Design the lower clamp for a harness that climbs the outside of a robot's upper arm. Below it the harness hangs in a free loop, and the arm swings at 180 °/s, so the bundle must be gripped against sliding and turning.

Datum: the arm's mounting face is y = 0, y pointing away from the arm; x = 0 is the bundle's line and z runs along it from the clamp's middle.
- The arm has M6 threads at x = -44, z = ±16.
- The bundle is 23 mm across, its centre at y = 17. It is already plugged at its ends, so it must go in from the side.
- A cable cover begins at z = 36.

Allow a 100 N pull away from the arm if the loop snags. The clamp stands outside all seals, in dust and splashes. 1,000 a year.

As the harness can't be threaded through, the clamp is a shelf open on one side. It is a Z in 3 mm S355, laser cut and bent twice: a foot on the arm, an upright beside the bundle and a panel 31 mm off the arm. The bundle slides in from the open side with 2.5 mm to spare under the panel.

Cable ties do the gripping. Four slots, 3 × 7 mm, take two ties 28 mm apart. One tie would let the bundle swing about it; two hold its direction.

Both screws are on one side, so a snag bends the foot. At 100 N and 44 mm, across a 60 mm strip less its two 6.6 mm holes, that is 4,400 / 70 = 63 MPa, far below S355's yield.

The panel ends at z = 30, 6 mm short of the cover. Its free corners are rounded by 8 mm where the bundle goes in. Powder coat protects the steel.

CAD program (build123d, mm):

```python
"""Arm cable clamp. Here the arm's mounting face is y = -217 and y points toward the arm, so the panel lies at y = -248 to -251; x = 0 and z = 0 are the bundle's line and the clamp's middle."""

import math
from typing import NamedTuple
from build123d import *

CENTRE = (0, 0)
LEAD_IN = 0.5
WAYS = {"+X": (1, 0, 0), "-X": (-1, 0, 0), "+Y": (0, 1, 0), "-Y": (0, -1, 0), "+Z": (0, 0, 1), "-Z": (0, 0, -1)}


def point(axis, level, spot=CENTRE):
    """The point at a level along an axis; spot holds its other two coordinates."""
    xyz = list(spot[:2])
    xyz.insert("XYZ".index(axis[-1]), level)
    return Vector(*xyz)


def seat(side, level, spot=CENTRE):
    """A place on a face that looks toward side, with its Z pointing out of that face."""
    return Plane(point(side, level, spot), (0, 1, 0) if side[1] == "X" else (1, 0, 0), WAYS[side]).location


def seats(side, level, spots):
    return [seat(side, level, spot) for spot in spots]


def both_sides(spots):
    return [(u, way * v) for u, v in spots for way in (1, -1)]


def oblong(u0, u1, v0, v1, r=0):
    return [(u0, v0, r), (u1, v0, r), (u1, v1, r), (u0, v1, r)]


def corner_ways(corners):
    """Each corner (u, v, radius) with the directions to the one before and the one after."""
    spots = [Vector(*c[:2]) for c in corners]
    for k, at in enumerate(spots):
        yield at, corners[k][2], (spots[k - 1] - at).normalized(), (spots[(k + 1) % len(spots)] - at).normalized()


def outline(axis, level, corners):
    """A sketch across an axis: a polygon of (u, v, radius) corners."""
    arcs = []
    for at, r, back, on in corner_ways(corners):
        half = math.acos(max(back.dot(on), -1)) / 2
        arc = [at + back * (r / math.tan(half)), at + (back + on).normalized() * (r / math.sin(half) - r), at + on * (r / math.tan(half))] if r else [at]
        arcs.append([point(axis, level, (p.X, p.Y)) for p in arc])
    edges = []
    for arc, following in zip(arcs, arcs[1:] + arcs[:1]):
        edges += [Edge.make_three_point_arc(*arc)] if len(arc) == 3 else []
        edges.append(Edge.make_line(arc[-1], following[0]))
    return Face(Wire(edges))


def half_section(profile):
    """The sketch of a round piece, from (diameter, z) or (diameter, z, radius) corners."""
    return outline("Y", 0, [(p[0] / 2, p[1], p[2] if len(p) == 3 else 0) for p in profile])


def prism(axis, start, end, corners):
    return Solid.extrude(outline(axis, start, corners), point(axis, end - start))


PITCH = {3: 0.5, 4: 0.7, 5: 0.8, 6: 1, 8: 1.25, 10: 1.5, 12: 1.75, 20: 2.5}
CLEARANCE = {3: 3.3, 4: 4.5, 5: 5.5, 6: 6.6, 8: 9, 10: 11, 12: 13.5}
COUNTERBORE = {3: 6.5, 4: 8, 5: 9.5, 6: 11, 8: 15, 10: 18, 12: 20}
DRILL_POINT = 140
RAMP = 30  # degrees, of the lead-in for an O-ring that goes in unseen
FIT, SEAL = "H7", "H8"
LEAD_INS = {FIT: LEAD_IN, SEAL: 1}  # a seal's bore is to DIN 3760


class Holes(NamedTuple):
    """Like holes, one at each place. steps: (diameter, depth[, FIT or SEAL]) from the mouth inward; kind says how the last step is cut."""
    kind: str
    places: list
    steps: tuple
    pitch: float = 0

    def within(self, place):
        return self._replace(places=[place.inverse() * p for p in self.places])

    @property
    def tap_drill(self):
        d, depth = self.steps[-1]
        return round((d - self.pitch) * 20) / 20, depth + 3 * self.pitch

    def solids(self):
        if self.kind == "spigot":
            (d, depth), (outer, _) = self.steps
            profile = [(d - 2 * LEAD_IN, 0), (outer, 0), (outer, -depth), (d, -depth), (d, -LEAD_IN)]
        elif self.kind == "ramp":
            (d, depth), = self.steps
            profile = [(0, 0), (d + 2 * depth * math.tan(math.radians(RAMP)), 0), (d, -depth), (0, -depth)]
        else:
            profile, top = [(0, 0)], 0
            for d, depth, *fit in (*self.steps, *([self.tap_drill] if self.kind == "tap" else [])):
                profile += [*([(d + 2 * LEAD_INS[fit[0]], -top), (d, -top - LEAD_INS[fit[0]])] if fit else [(d, -top)]), (d, -depth)]
                top = depth
            profile.append((0, -top - (self.kind not in ("bore", "skim")) * d / 2 / math.tan(math.radians(DRILL_POINT / 2))))
        tool = Solid.revolve(half_section(profile), 360, Axis.Z)
        return [place * tool for place in self.places]

    def threads(self):
        d, depth = self.steps[-1]
        return [{"male": False, "d": d, "pitch": self.pitch, "from": list(p.position), "to": list((p * Pos(0, 0, -depth)).position)} for p in self.places]


def drilled(places, *steps):
    return Holes("drill", places, steps)


def tapped(places, *steps, pitch=0):
    return Holes("tap", places, steps, pitch or PITCH[steps[-1][0]])


def raised(places, by):
    return [p * Pos(0, 0, by) for p in places]


class Screws(NamedTuple):
    """Screws whose heads bear at places and pass through grip before their thread bites."""
    size: int
    length: int
    places: list
    grip: float
    sunk: float = 0
    standard: str = "ISO4762"
    lock: str = "thread lock"

    def clear(self, through=0):
        steps = [(COUNTERBORE[self.size], self.sunk)] * bool(self.sunk) + [(CLEARANCE[self.size], self.sunk + (through or self.grip) + 1)]
        return drilled(raised(self.places, self.sunk), *steps)

    def nut_hole(self, sheet=2):
        return drilled(raised(self.places, -self.grip), (CLEARANCE[self.size], sheet + 1))

    def nuts(self, sheet=2):
        return [place * Rot(180, 0, 0) for place in raised(self.places, -self.grip - sheet)]

    def thread(self, deeper=0):
        return tapped(raised(self.places, 0.5 - self.grip), (self.size, 0.5 + self.length - self.grip + math.ceil(2 * PITCH[self.size]) + deeper))


def machine(cuts):
    """Takes the features out of the piece that is being built."""
    for cut in cuts:
        add(cut.solids(), mode=Mode.SUBTRACT)


class Flap(NamedTuple):
    """A flange on the edge through at, facing toward. Its own sketch has u along the bend and v outward."""
    at: tuple
    toward: float
    width: float
    angle: float
    length: float = 0
    flaps: tuple = ()
    shape: list = None

    @property
    def corners(self):
        tip = 0 if self.flaps else 3
        return self.shape or [(-self.width / 2, 0, 0), (self.width / 2, 0, 0), (self.width / 2, self.length, tip), (-self.width / 2, self.length, tip)]

    @property
    def hinge(self):
        return Pos(*self.at) * Rot(0, 0, self.toward - 90)

    def pivot(self, thickness):
        """The bend's axis, for an inner radius of one thickness."""
        return thickness * (2 if self.angle > 0 else -1)

    def folded(self, thickness):
        return self.hinge * Pos(0, 0, self.pivot(thickness)) * Rot(self.angle, 0, 0) * Pos(0, 0, -self.pivot(thickness))


class Sheet(NamedTuple):
    place: Location
    thickness: float
    corners: list
    flaps: tuple = ()
    windows: tuple = ()


def fold(sheet):
    """Adds a panel, and each of its flanges with its bend, to the piece that is being built."""
    add(sheet.place * prism("Z", 0, sheet.thickness, sheet.corners))
    for window in sheet.windows:
        add(sheet.place * prism("Z", 0, sheet.thickness, window), mode=Mode.SUBTRACT)
    for flap in sheet.flaps:
        edge = outline("Y", 0, oblong(-flap.width / 2, flap.width / 2, 0, sheet.thickness))
        add(sheet.place * flap.hinge * Solid.revolve(edge, abs(flap.angle), Axis((0, 0, flap.pivot(sheet.thickness)), (flap.angle, 0, 0))))
        fold(Sheet(sheet.place * flap.folded(sheet.thickness), sheet.thickness, flap.corners, flap.flaps))


ARM_PADS = -217
ARM_CLAMP_Z = (134, 668)
TIE_PITCH = 28
CLAMP_THICK = 3
ARM_CLAMP_SCREWS = Screws(6, 12, seats("-Y", ARM_PADS - CLAMP_THICK, [(-44, z + v) for z in ARM_CLAMP_Z for v in (-16, 16)]), CLAMP_THICK)
ARM_CLAMP = Sheet(seat("-Y", ARM_PADS - 31), CLAMP_THICK, [(-24, -30, 0), (30, -30, 8), (30, 30, 8), (-24, 30, 0)], [Flap((-24, 0), 180, 60, -90, 22, [Flap((0, 22), 90, 60, 90, 20)])],
                  [oblong(x - 1.5, x + 1.5, z - 3.5, z + 3.5, 1) for x, z in both_sides([(-15, TIE_PITCH / 2), (15, TIE_PITCH / 2)])])
ARM_CLAMP_CUTS = [ARM_CLAMP_SCREWS._replace(places=ARM_CLAMP_SCREWS.places[:2]).clear().within(Pos(0, 0, ARM_CLAMP_Z[0]))]

with BuildPart() as clamp:
    fold(ARM_CLAMP)
    machine(ARM_CLAMP_CUTS)

result = clamp.part
```
